The head of a hand brace turns on a ring of loose balls while the user leans on it. A track is needed on each side of the balls.

1. Balls: 16 of 3.175 mm, on a 16.35 mm circle, in grease.
2. Cup: 19.6 mm bore, 6.3 mm deep, with a flat floor that has a 10 mm hole. It holds both tracks and the balls, and the part that pushes on them must still enter the mouth.
3. That pushing part has a flat face from 12.6 to 19 mm diameter, and a 12.6 mm pilot that passes through one track and into the other.
4. Thrust: 500 N, shared by the balls, at hand speed.
5. Two per brace, 8,000 a year.

Each ball carries 500 / 16 = 31 N on a flat track, which gives a contact pressure of about 3.2 GPa. That calls for hardened steel, but not for a grooved race. A plain flat washer will do, and can go in either way up.

I stamp it from C45, harden it to 58 HRC and grind the faces. It is 19.3 mm outside, 0.3 mm under the cup's bore, and 13.2 mm inside, clear of the 12.6 mm pilot. The ball circle then runs close to the middle of the face. At 1.3 mm thick, two washers and the balls stand 5.8 mm high, which leaves 0.5 mm of the cup's depth for the pushing part to enter.

The part in FreeCAD (millimetres):

```python
"""Head race."""

import FreeCAD as App
import Part
from FreeCAD import Vector

RACE_D = 19.3
RACE_BORE = 13.2
RACE_T = 1.3

outer = Part.makeCylinder(RACE_D / 2, RACE_T)
bore = Part.makeCylinder(RACE_BORE / 2, RACE_T + 2, Vector(0, 0, -1))

result = outer.cut(bore)
Part.show(result)
```
